- Clamps a saw blade against the inner flange and is turned by the arbor. 20,000 a year.
- Datum: the blade's middle plane, on the arbor axis; Z outward.
- Blade: 1.6 mm thick, 15.875 mm bore.
- Inner flange: 42 mm across, bearing on the blade from radius 15.5 to 21 mm.
- Arbor: 15.85 mm across with two flats 12.95 mm apart; it ends at Z 3.2.
- M8 x 16 hexagon bolt into the arbor, head 5.3 mm high, tightened to 20 Nm, which pulls 12,500 N. At least 8 mm of thread must engage.
- Fixed cover outside: at Z 11 beyond radius 17, rising to Z 16 within radius 11.
- The blade passes on 6 Nm when it snags. Hot chips; removed at every blade change.

The bolt pulls at the middle and the blade pushes back at the rim, so the part works as a thick plate in bending. It is 8.7 mm thick, from the blade's face to Z 9.5, with 5.8 mm left solid under the bolt head. I estimate about 260 MPa of tension, to be tested. The bolt still has 9.7 mm of thread, and its head clears the cover by 1.2 mm.

Sintered steel suits a squat shape with few levels and no undercuts. It is pressed, ground on the clamping face and blackened.

The face is relieved by 0.6 mm inside radius 15, so the load lands on a ring opposite the inner flange's. At about 18 mm radius with friction of 0.15, this face alone grips 34 Nm. A socket with flats 13.1 mm apart turns with the arbor. It ends 0.5 mm beyond the arbor's tip, so the bolt squeezes the blade and not the shaft.

The part in FreeCAD (millimetres):

```python
"""Outer flange."""

import FreeCAD as App
import Part
from FreeCAD import Vector

BLADE_BORE = 15.875
BLADE_T = 1.6
ARBOR_FLATS = 13
FLANGE_D = 42
BOLT_Z = 9.5
ARBOR_TIP = 3.2


def flange_socket(z0, z1):
    width = ARBOR_FLATS + 0.1
    barrel = Part.makeCylinder((BLADE_BORE + 0.1) / 2, z1 - z0, Vector(0, 0, z0))
    flats = Part.makeBox(24, width, z1 - z0, Vector(-12, -width / 2, z0))
    return barrel.common(flats)


face = BLADE_T / 2
disc = Part.makeCylinder(FLANGE_D / 2, BOLT_Z - face, Vector(0, 0, face))
recess = Part.makeCone(15.5, 15, 0.6, Vector(0, 0, face))
bore = Part.makeCylinder(4.25, BOLT_Z + 1)
flange = disc.cut(recess).cut(bore).cut(flange_socket(0, ARBOR_TIP + 0.5))

result = flange.removeSplitter()
Part.show(result)
```
